This lever carries one rear corner of a mower's deck, which it lowers by swinging down through 47 degrees. Seen from its pivot with the deck raised, the deck's pin is 269 mm behind and 24 below, and a tie rod's 8 mm pin is 5 ahead and 78 above. Bushes of 20 mm outside diameter sit at the pivot and at the deck's pin. At each, a boss 30 mm in diameter and 14 long, welded to the lever's inner face, lengthens the seat to 20 mm, so that the bushes hold both ends square. The tie rod's clevis has a slot 8 mm wide. A motor 106 mm in diameter lies across the lever's plane, its axis 173 behind and 48 above. The frame's rear tube crosses it too, with its underside 18 mm above the deck's pin when the deck is raised. Allow 100 N at the deck's pin in the plane of swing and, on a 45 degree bank, 71 N sideways. Annual quantity: 600.

A straight arm from pivot to deck pin would pass 63 mm from the motor's axis. The motor takes 53 of that, and the 10 left are less than half the arm's width. So I bend the arm down to a knee 170 behind and 28 below the pivot, which leaves about 7 mm under the motor.

The sideways load sets the thickness. With both ends held square, 71 N on half of 270 mm bends a 30 × 6 mm section with 9.6 N m, or 53 MPa. Six millimetres also leaves 1 mm a side in the clevis.

The outline is a disc of 18 mm radius at the pivot, 15 at the knee and the deck's pin, and 13 at the tie rod. That keeps 8 and 5 mm of metal round the bush seats. The end at the deck's pin can't grow much: it clears the rear tube by 3 mm. It is one flat S355 blank, laser cut. The bush seats are cut small and reamed in line after welding; the pin's hole is 8.2 mm.

The model, in build123d:

```python
"""Rear crank."""

from math import acos, atan2, cos, degrees, dist, radians, sin
from build123d import *

LEVER_T = 6
EDGE_BREAK = 0.3  # along the outline, on both faces
CRANK_PIN, CRANK_TOP, CRANK_BLEND = (5, 78), (43, 106), (-4, 127, -35)
CRANK_END, CRANK_KNEE = (-269, -24), (-170, -28)
CROSS_TUBE_D = 20
BUSH_SEAT = 20
PIN_HOLE = 8.2


def polar(radius, angle, centre=(0, 0)):
    return centre[0] + radius * cos(radians(angle)), centre[1] + radius * sin(radians(angle))


def heading(a, b):
    return degrees(atan2(b[1] - a[1], b[0] - a[0]))


def spans(circles):
    """For circles (x, y, r) in anticlockwise order: the direction of the outward normal on the common tangent from each to the next."""
    return [heading(a, b) - degrees(acos((a[2] - b[2]) / dist(a[:2], b[:2]))) for a, b in zip(circles, circles[1:] + circles[:1])]


def hull(*circles):
    """The face that a band round circles (x, y, r), anticlockwise, encloses; one with a negative radius presses the band in."""
    normals, edges = spans(circles), []
    for k, (c, out) in enumerate(zip(circles, normals)):
        wrap, following = (out - normals[k - 1]) % 360 - 360 * (c[2] < 0), circles[(k + 1) % len(circles)]
        edges.append(Edge.make_three_point_arc(*(polar(c[2], out - wrap * f, c) for f in (1, 0.5, 0))))
        edges.append(Edge.make_line(polar(c[2], out, c), polar(following[2], out, following)))
    return Face(Wire(edges))


dressed = True
front = False
dressed = dressed

with BuildPart() as part:
    with BuildSketch():
        add(hull((0, 0, 18), (*CRANK_KNEE, 15)))
        add(hull((*CRANK_KNEE, 15), (*CRANK_END, 15)))
        if front:
            add(hull((0, 0, 18), (*CRANK_TOP, 16), CRANK_BLEND, (*CRANK_PIN, 13)))
            with Locations(CRANK_TOP):
                Circle(CROSS_TUBE_D / 2 + 0.15, mode=Mode.SUBTRACT)
        else:
            add(hull((0, 0, 18), (*CRANK_PIN, 13)))
        with Locations((0, 0), CRANK_END):
            Circle(BUSH_SEAT / 2, mode=Mode.SUBTRACT)
        with Locations(CRANK_PIN):
            Circle(PIN_HOLE / 2, mode=Mode.SUBTRACT)
    extrude(amount=LEVER_T / 2, both=True)
    if dressed:
        chamfer([edge for face in part.faces().filter_by(Plane.XY) for edge in face.outer_wire().edges()], EDGE_BREAK)

result = part.part
```
